The elbow motor of each robot arm hangs over the shoulder from one plate, which you are to design. Datum: the motor's axis and the plate's underside, x forward.

- The motor's end has a boss 25.97 mm across and 2 mm high, and three M4 threads on radius 19 at 60, 180 and 300°.
- The plate stands on a spine from x = -72 to -60. It has M5 threads at (-66, ±8), and 4 mm dowels, 8 mm proud, at (-66, ±18).
- A sensor bracket stands on top, with M3 screws at (-30, ±5.5).
- A deck notch, 51 mm wide, ends at x = -74. Behind x = -46 a gas block hangs at z = 10.5. The spine comes out forward with plate and motor on it, and they are parted on the bench.
- In front, a post sweeps 58 mm from the axis, and its lever passes over the plate at z = 12.

A rope pulls the motor's shaft with 120 N, level and up to 60° to either side of forward, 64.5 mm below the underside. The motor must line up again after removal. We need 6 a year.

The rope's pull sets the bending: 120 N × 69.5 mm to mid-thickness is 8.3 N m. The weakest section runs through the spine's screws and dowels. Two 9 mm counterbores, a 4 mm hole and an 8 mm slot leave 20 mm of the 50 mm width at full thickness, with a modulus of 333 mm³, which sees about 25 MPa. With the rope 60° to one side the bending halves, but 104 N × 69.5 mm = 7.2 N m twists the plate, which adds about 5 MPa of shear in the full section, and 104 N × 66 mm = 6.9 N m turns it, which puts about 190 N on each dowel. So 10 mm is enough, and it passes under the gas block by 0.5 mm. The 50 mm width leaves 0.5 mm at each side of the notch.

The plate is milled from 6061-T6 from both sides. A 26 mm seat underneath centres the motor's boss, and countersunk M4 screws hold it from above. The M5 heads lie under the gas block, so their counterbores are 5.5 mm deep for 5 mm heads.

One dowel has a reamed hole. The other has a slot along y, which stops the plate turning without asking for an exact dowel spacing. Two M3 threads take the sensor bracket, and the front is a plain 25 mm radius.

The model, in build123d:

```python
"""Hanger. Dowelled on top of the spine, in a notch of the tank deck; it carries the elbow motor and the shoulder's sensor."""

import math
from collections import namedtuple
from build123d import *

SPINE_BACK = -72
SPINE_T = 12
SHELF_T = 10
HANGER_W = 50
BELL_BOSS_D = 26
BRACKET_X = -30
UP = (0, 0, 1)
DOWN = (0, 0, -1)
ON_FLOOR = (Align.CENTER, Align.CENTER, Align.MIN)
PITCH = {2.5: 0.45, 3: 0.5, 4: 0.7, 5: 0.8, 6: 1, 8: 1.25}
CLEARANCE = {2.5: 2.9, 3: 3.4, 4: 4.5, 5: 5.5, 6: 6.6}
BOTH = (1, -1)
Holes = namedtuple("Holes", "kind d depth places along blind sink pitch angle", defaults=(DOWN, False, 0, 0, 0))


def drilled(d, depth, places, along=DOWN, blind=False, sink=0):
    return Holes("drill", d, depth, places, along, blind, sink)


def clear(m, depth, places, along=DOWN):
    """Clearance holes for screws of size m."""
    return drilled(CLEARANCE[m], depth, places, along)


def sunk(m, depth, places, along=DOWN):
    """Clearance holes, countersunk for ISO 10642 heads."""
    return drilled(CLEARANCE[m], depth, places, along, sink=round(2.24 * m, 2))


def tapped(m, depth, places, along=DOWN, blind=True, pitch=None):
    return Holes("tap", m, depth, places, along, blind, 0, pitch or PITCH[m])


def reamed(d, depth, places, along=DOWN, blind=False):
    return Holes("ream", d, depth, places, along, blind)


def seat(d, depth, places, along=DOWN):
    """A bored seat with a flat shoulder and a lead-in."""
    return Holes("bore", d, depth, places, along, False, d + 0.8)


def counterbore(d, depth, places, along=DOWN):
    return Holes("flat", d, depth, places, along)


SLOT_PLAY, SLOT_RUN = 0.03, 4


def pin_slot(d, depth, places, angle=0):
    """A slot in which a dowel is held sideways, and is free along the angle."""
    return Holes("slot", d + SLOT_PLAY, depth, places, angle=angle)


def core_of(row):
    """Diameter and depth of the drill under a tapped hole."""
    return round((row.d - row.pitch) * 10 + 0.1) / 10, row.depth + 3 * row.pitch * row.blind


def drill(table):
    """Cuts a table of holes into the part that is being built."""
    for row in table:
        if row.kind == "slot":
            with BuildSketch(*[Plane(at) for at in row.places], mode=Mode.PRIVATE) as slots:
                SlotCenterToCenter(SLOT_RUN, row.d, rotation=row.angle)
            extrude(slots.sketch, -row.depth, mode=Mode.SUBTRACT)
            continue
        d, depth = core_of(row) if row.kind == "tap" else (row.d, row.depth)
        with Locations(*[Plane(at, z_dir=row.along) for at in row.places]):
            Cylinder(row.d / 2, row.depth, align=ON_FLOOR, mode=Mode.SUBTRACT)
            if depth > row.depth:
                Cylinder(d / 2, depth, align=ON_FLOOR, mode=Mode.SUBTRACT)
            if row.blind:
                with Locations((0, 0, depth)):
                    Cone(d / 2, 0, 0.3 * d, align=ON_FLOOR, mode=Mode.SUBTRACT)
            if row.sink:
                Cone(row.sink / 2, d / 2 - 0.1, (row.sink - d) / 2 + 0.1, align=ON_FLOOR, mode=Mode.SUBTRACT)


def polar(r, angle, about=(0, 0)):
    return about[0] + r * math.cos(math.radians(angle)), about[1] + r * math.sin(math.radians(angle))


def level(points, z):
    return [(x, y, z) for x, y in points]


SPINE_MID = SPINE_BACK + SPINE_T / 2
SHELF_SCREW_Y, HANGER_SCREWS, HANGER_PINS = 30, *([(SPINE_MID, s * y) for s in BOTH] for y in (8, 18))
BELL_SCREWS = [polar(19, a) for a in (60, 180, 300)]
BRACKET_SCREWS = [(BRACKET_X, s * 5.5) for s in BOTH]
HEAD_SUNK = 5.5
HANGER_HOLES = [
    seat(BELL_BOSS_D, 3, [(0, 0, 0)], UP), sunk(4, SHELF_T, level(BELL_SCREWS, SHELF_T)), clear(5, SHELF_T, level(HANGER_SCREWS, SHELF_T)), counterbore(9, HEAD_SUNK, level(HANGER_SCREWS, SHELF_T)),
    reamed(4, SHELF_T, level(HANGER_PINS[:1], SHELF_T)), pin_slot(4, SHELF_T, level(HANGER_PINS[1:], SHELF_T), 90), tapped(3, SHELF_T, level(BRACKET_SCREWS, SHELF_T), blind=False)]

with BuildPart() as plate:
    with BuildSketch():
        Circle(HANGER_W / 2)
        Rectangle(-SPINE_BACK - 0.3, HANGER_W, align=(Align.MAX, Align.CENTER))
    extrude(amount=SHELF_T)
    chamfer(plate.edges().filter_by(Axis.Z).group_by(Axis.X)[0], 2)
    drill(HANGER_HOLES)

result = plate.part
```
